At the tail of our quadcopter two antennas need a holder. Datum: the lower deck's top face, with x measured aft from the craft's centre.

The holder fits between lower deck and top plate, 19 mm apart, and is located by two round posts, 5 mm across, at x = 90.7 and 9.6 mm to each side. It goes on from above, before the top plate, and should sit without rattle or screws of its own.

The video antenna weighs 10.5 g, is about 114 mm long, and points aft and 40 degrees upward. It screws to an SMA jack: 6.35 mm thread, and an 8 mm hexagon 2 mm thick behind the wall. The wall's outer face is centred at x = 99, height 13.2. The jack must not turn when the antenna is tightened.

The control antenna is a bar lying across the craft at x = 117.5, height 0.8. It is 3.6 mm thick at its two seats, from 10.6 to 14.2 mm to each side, thicker between them and thinner beyond. It should snap in and out by hand. Its cable runs forward. 2,000 a year.

A sloping wall, two sockets and two clips point in different directions, and a mould for them would need slides. At 2,000 a year I print it in PA12 powder, which needs neither tooling nor supports.

Each post enters an 8 mm sleeve with a 5.3 mm bore. Six small ribs inside close to 4.92 mm, to be crushed slightly and take up the play. Their lower ends taper to lead the post in. But powder printing scatters by about 0.25 mm, far more than the 0.08 mm of crush, so on the ribs alone some holders would rattle. Nor would plain sleeves 19.04 mm high, for the two plates to nip, cure that: one that prints short, at 18.79 mm, misses the top plate by 0.21 mm. So the sleeves are 18.3 mm high, each with three pips on top, 1 mm across and 1 mm high, so 19.3 mm in all: even one that prints short, at 19.05 mm, is clamped between the plates. The pips stand on every other rib, where the top plate covers them whole; one facing straight aft would stick out past its edge. One that prints long, at 19.55 mm, has its pips squashed by 0.55 mm. They spread to about 5 mm², which at some 80 MPa takes 400 N; the M3 screw in the post can pull that, and the top plate still comes down on the posts. A sleeve that prints too tight for its post is opened with a 5 mm drill.

A hollow hood, 18 mm wide, carries the sloping seat. The wall is 2 mm thick with a 6.6 mm hole, and behind it an 8.2 mm hexagonal pocket stops the jack from turning.

Two forks, 3.2 mm thick, reach aft to the bar. Their bores are 3.7 mm with a 3 mm mouth on top, so the bar snaps in from above. A notch 3 mm wide in the hood's foot leads its cable forward. PA12 is fairly stiff, so a hard knock on the long antenna may crack the hood.

The model, in CadQuery:

```python
"""Tail mount. Origin on the deck's top face."""

import math
import cadquery as cq

ARM_T = 6
DECK_T = 2.5
DECK_GAP = 19
NUT_BODY = 1.5
BRACE_Z = NUT_BODY  # heights from here to DECK_TOP are from the floor, on which the craft stands with four nuts
ARM_Z = BRACE_Z + DECK_T
ARM_TOP = ARM_Z + ARM_T
DECK_TOP = ARM_TOP + DECK_T
STANDOFF_D = 5
TAIL_POST = (90.7, 9.6)
NIP = 0.3  # the sleeves with their pips are this much taller than the gap between the plates
TAIL_RISE = 40
SMA_SEAT = (99, DECK_TOP + 13.2)
SMA_WALL = 2
SMA_HOLE = 6.6
SMA_HEX = 8
SMA_HEX_H = 2
SMA_KEY = SMA_HEX + 0.2
SOCK_PIPS, SOCK_PIP_D, SOCK_PIP_H = 3, 1, 1  # the top plate squashes them
SOCK_D, SOCK_BORE, SOCK_H, TAIL_HALF_W, TAIL_WALL = 8, STANDOFF_D + 0.3, DECK_GAP + NIP - SOCK_PIP_H, 9, 2.4
SOCK_RIBS, SOCK_RIB_D, SOCK_GRIP_D = 6, 1.2, STANDOFF_D - 0.08  # crush ribs
FORK_Y, FORK_W, FORK_H, FORK_SPLAY, DIPOLE_X, DIPOLE_H = 12.6, 3.2, 6.6, 6, 117.5, 0.8
CLIP_BORE = 3.7
CLIP_MOUTH = 3
SIDES = (1, -1)


def both_ends(corners):
    """An outline that is symmetric about x = 0, from the corners (x, y) of its rear half."""
    return corners + [(-x, y) for x, y in reversed(corners) if x]


def outline(corners):
    """A face from corners (x, y, radius)."""
    points = [c[:2] for c in corners]
    sketch = cq.Sketch().polygon(points + points[:1])
    for x, y, r in corners:
        if r:
            sketch = sketch.reset().vertices(cq.selectors.NearestToPointSelector((x, y, 0))).fillet(r)
    return sketch.reset()


def turned(profile):
    """The half section of a round piece, from points (diameter, z)."""
    return cq.Workplane("XZ").polyline([(d / 2, z) for d, z in profile]).close()


def sma_plane():
    """The outer face of the antenna's seat; its z is the antenna's axis."""
    rise = math.radians(TAIL_RISE)
    return cq.Plane((SMA_SEAT[0], 0, SMA_SEAT[1]), (0, 1, 0), (math.cos(rise), 0, math.sin(rise)))


def crush_rib():
    """Its lower end is tapered, to lead the standoff in."""
    profile = [(0, 0), (SOCK_RIB_D / 2, 0), (SOCK_RIB_D, 1.5), (SOCK_RIB_D, SOCK_H), (0, SOCK_H)]
    return turned(profile).revolve(360, (0, 0, 0), (0, 1, 0)).val()


seat = cq.Plane(sma_plane().origin - cq.Vector(0, 0, DECK_TOP), sma_plane().xDir, sma_plane().zDir)


def on_seat(up, out):
    place = seat.toWorldCoords((0, up, out))
    return place.x, place.z


top, heel, inner_heel = on_seat(6, 0), on_seat(-6, 0), on_seat(-5, -SMA_WALL)

# the hood that carries the antenna
mount = (
    cq.Workplane("XZ")
    .polyline([(TAIL_POST[0], 0), (heel[0] - 4, 0), heel, top, (TAIL_POST[0], top[1])])
    .close()
    .extrude(TAIL_HALF_W, both=True)
)
mount = mount.cut(
    cq.Workplane("XZ")
    .polyline([(TAIL_POST[0] - 1, -1), (heel[0] - 4.5 - SMA_WALL, -1), inner_heel, on_seat(12, -SMA_WALL),
               (TAIL_POST[0] - 1, DECK_GAP + 3)])
    .close()
    .extrude(TAIL_HALF_W - TAIL_WALL, both=True)
)
key_plate = cq.Workplane(seat).workplane(offset=-SMA_WALL).rect(2 * TAIL_HALF_W, 12).extrude(-SMA_HEX_H)
key = (
    cq.Workplane(seat)
    .workplane(offset=-SMA_WALL)
    .polygon(6, SMA_KEY / math.cos(math.pi / 6))
    .extrude(-SMA_HEX_H)
)
mount = mount.union(key_plate.cut(key))

for side in SIDES:  # the forks that hold the dipole; origin on its bar
    root, half = TAIL_POST[0] - DIPOLE_X, FORK_H / 2
    splay = math.radians(side * FORK_SPLAY)
    plane = cq.Plane((DIPOLE_X, side * FORK_Y, DIPOLE_H), (math.cos(splay), math.sin(splay), 0),
                     (math.sin(splay), -math.cos(splay), 0))
    fork = (
        cq.Workplane(plane)
        .placeSketch(outline([(root, -DIPOLE_H, 0), (root + 4, -DIPOLE_H, 1), (root + 7, -half, 2), (half, -half, 2.5),
                              (half, half, 1), (root + 11, half, 6), (root, half + 4, 0)]))
        .extrude(FORK_W / 2, both=True)
    )
    slot = cq.Workplane(plane).center(-10, -0.6).slot2D(4, 1.8).extrude(FORK_W, both=True)
    mount = mount.union(fork.cut(slot))

mount = mount.cut(
    cq.Workplane("XZ")
    .center(DIPOLE_X, DIPOLE_H)
    .circle(CLIP_BORE / 2)
    .extrude(FORK_Y + FORK_W, both=True)
)
mount = mount.cut(
    cq.Workplane("XZ")
    .center(DIPOLE_X, DIPOLE_H)
    .polyline(both_ends([(CLIP_MOUTH / 2, 0), (CLIP_MOUTH / 2, 1.6), (CLIP_MOUTH / 2 + 0.8, FORK_H / 2 + 0.2)]))
    .close()
    .extrude(FORK_Y + FORK_W, both=True)
)

posts = [(TAIL_POST[0], side * TAIL_POST[1]) for side in SIDES]
mount = mount.union(cq.Workplane("XY").pushPoints(posts).circle(SOCK_D / 2).extrude(SOCK_H))
mount = mount.cut(cq.Workplane("XY").pushPoints(posts).circle(SOCK_BORE / 2).extrude(DECK_GAP, both=True))
rib = crush_rib()
for x, y in posts:
    mount = mount.union(
        cq.Workplane("XY", origin=(x, y, 0))
        .polarArray((SOCK_GRIP_D + SOCK_RIB_D) / 2, 0, 360, SOCK_RIBS)
        .eachpoint(lambda loc: rib.moved(loc), True)
    )
    mount = mount.union(  # on every other rib, none past the top plate's edge
        cq.Workplane("XY", origin=(x, y, SOCK_H))
        .polarArray((SOCK_GRIP_D + SOCK_RIB_D) / 2, 60, 360, SOCK_PIPS)
        .circle(SOCK_PIP_D / 2)
        .extrude(SOCK_PIP_H)
    )

mount = mount.cut(cq.Workplane(seat).circle(SMA_HOLE / 2).extrude(-SMA_WALL))
# the way of the dipole's lead
mount = mount.cut(cq.Workplane("YZ", origin=(TAIL_POST[0], 0, DIPOLE_H)).circle(1.5).extrude(12))

result = mount
```
